A 150 g combat robot hangs its weapon shaft and electronics between two upright side plates, and its wheels outside them. This is the left one. Positions are (x, z) in mm: x rearward from the front axle, z up from the floor.

- Weapon shaft end, 4.55 diameter, at (−11, 40). A weapon hit puts up to 475 N on it for half a millisecond.
- Front axle screw, M3, at (0, 18).
- Gearmotor at (64, 18): boss of 4 diameter, M1.6 screws 4.5 in front of and behind it.
- Motor sleeve screws, M2: (58.1, 26.8), (69.9, 9.2).
- Rear cross-piece screws, M2: (77, 30.5), (77, 5.5).
- Battery tray: M3 at (35.5, 8.3), M2 at (40.2, 10.3).
- At least 2 mm off the floor. Upside down, the floor is a line from z 55 at x −11 to z 33.3 at x 77; stay inside it.
- Light: every gram counts. One a year.

The plate has to join scattered holes and take a sharp load at one of them, for little mass. I use 1.6 mm copper-clad FR4, drilled and routed like a bare circuit board. It is about a quarter lighter than aluminium of that thickness and needs no tooling.

The shaft hole is 4.6, so the hit bears on 4.55 x 1.6 mm: 475 / 7.3 = 65 MPa, which the laminate carries. A nose of 11.5 radius surrounds that hole and leaves 9.2 mm of material to the edge.

From the nose, straight edges run to three corners of 2.5 radius. Two of these are centred on the cross-piece screws, which puts the lower edge at z 3 and keeps the upper rear corner 0.25 mm inside the upside-down floor line. Six windows leave struts between the holes. Their corners have radii of at least 1.1 mm, so a 2 mm cutter can make them. The other holes are 1.8, 2.2 and 3.2 for the screws and 4.2 for the boss.

The model, in build123d:

```python
"""Left plate, lying flat: x is the brief's x, y is the brief's z, and the thickness runs along z."""

import math
from build123d import *

WHEELBASE = 64
FRONT_X = {-1: 0, 1: 10.5}  # the right idler stands further back than the left
AXLE_Z = 18
SHAFT_X, SHAFT_Z = -11, 40
M16_CLEAR, M2_CLEAR, M3_CLEAR = 1.8, 2.2, 3.2
PLATE_T = 1.6
NOSE_R = 11.5
CORNER_R = 2.5
TOE_X = -9.2
TRUSS_X = 77
TRUSS_RISE = 12.5  # the truss screws, above and below the axles
TRUSS_SCREWS = [(TRUSS_X, AXLE_Z + TRUSS_RISE), (TRUSS_X, AXLE_Z - TRUSS_RISE)]
SIDE_BOLT = (35.5, 8.3)
TRAY_SCREW = (40.2, 10.3)
HEEL_WINDOW = [(44, 7, 1.2), (56.5, 7, 1.5), (53.5, 14.2, 1.5), (44, 11, 1.2)]
BROW_CORNERS = [(-1, 31, 2), (-9.5, 28.2, 11), (-16.4, 29.2, 1.2), (-14.6, 24, 1.2)]
SILL_CORNERS = [(-4.5, 6.8, 1.1), (29, 6.8, 1.1), (29, 9.4, 1.1)]
TAIL_CORNERS = [(61.2, 30.1, 3), (61.2, 24.9, 1.2), (72, 24.9, 3), (77.3, 19, 1.2), (77.3, 26.5, 1.5)]
LEFT_WINDOWS = [
    [*BROW_CORNERS, (-6.5, 22.2, 2), (-2, 23.6, 5), (5.8, 23.8, 2)],
    [(-13.4, 20.2, 1.5), (-10, 8.6, 1.5), (-4.5, 12.8, 1.2), (-5.5, 18, 1.2)],
    [*SILL_CORNERS, (6, 15.2, 3)],
    [(0.3, 46, 3.2), (0.9, 39.3, 2.2), (54.6, 24.5, 1.2), (54.6, 30.1, 3), *TAIL_CORNERS, (73, 30.4, 1.5)],
    [(9.5, 30.8, 1.5), (11.5, 21.5, 3), (31.5, 13.9, 5), (42.5, 13.9, 5), (54, 19, 1.3)],
    HEEL_WINDOW,
]
SPIGOT_HOLE = 4.6
N20_BOSS_D = 4
N20_HOLES = 9
GEARBOX_SCREWS = [(WHEELBASE + side * N20_HOLES / 2, AXLE_Z) for side in (-1, 1)]
HOLDER_W = 16
EAR_R = 2.1
EAR_RISE = 8.8
EARS = [(side * (EAR_R - HOLDER_W / 2), side * EAR_RISE) for side in (1, -1)]
HOLDER_SCREWS = [(WHEELBASE + x, AXLE_Z + z) for x, z in EARS]


def rounded(corners):
    """A polygon with a radius of its own at each corner (x, y, radius)."""
    points = [c[:2] for c in corners]
    clockwise = sum(a[0] * b[1] - b[0] * a[1] for a, b in zip(points, points[1:] + points[:1])) < 0
    with BuildSketch(mode=Mode.PRIVATE) as shape:
        Polygon(*(points[::-1] if clockwise else points), align=None)
        for x, y, radius in corners:
            fillet(shape.vertices().sort_by_distance((x, y, 0))[0], radius)
    return shape.sketch


def wrapped(circles):
    """The closed line of tangents and arcs round circles (x, y, radius), listed anticlockwise."""
    normals = [math.atan2(b[1] - a[1], b[0] - a[0]) - math.acos((a[2] - b[2]) / math.dist(a[:2], b[:2])) for a, b in zip(circles, circles[1:] + circles[:1])]
    on = lambda c, angle: (c[0] + c[2] * math.cos(angle), c[1] + c[2] * math.sin(angle))
    edges = []
    for k, circle in enumerate(circles):
        start, end = normals[k - 1], normals[k]
        edges.append(Edge.make_three_point_arc(on(circle, start), on(circle, start + (end - start) % math.tau / 2), on(circle, end)))
        edges.append(Edge.make_line(on(circle, end), on(circles[(k + 1) % len(circles)], end)))
    return Wire(edges)


SHARED_HOLES = [(SHAFT_X, SHAFT_Z, SPIGOT_HOLE), (WHEELBASE, AXLE_Z, N20_BOSS_D + 0.2),
                *((*p, M16_CLEAR) for p in GEARBOX_SCREWS), *((*p, M2_CLEAR) for p in TRUSS_SCREWS + HOLDER_SCREWS)]
LEFT_HOLES = [*SHARED_HOLES, (FRONT_X[-1], AXLE_Z, M3_CLEAR), (*SIDE_BOLT, M3_CLEAR), (*TRAY_SCREW, M2_CLEAR)]
windows = LEFT_WINDOWS
holes = LEFT_HOLES

top, bottom = TRUSS_SCREWS
outline = wrapped([(SHAFT_X, SHAFT_Z, NOSE_R), (TOE_X, bottom[1], CORNER_R), (*bottom, CORNER_R), (*top, CORNER_R)])
cut_outs = [rounded(window) for window in windows]
with BuildPart() as plate:
    with BuildSketch():
        add(Face(outline))
        add(cut_outs, mode=Mode.SUBTRACT)
    extrude(amount=PLATE_T)
    for x, z, d in holes:
        with Locations((x, z, PLATE_T)):
            Hole(d / 2)

result = plate.part
```
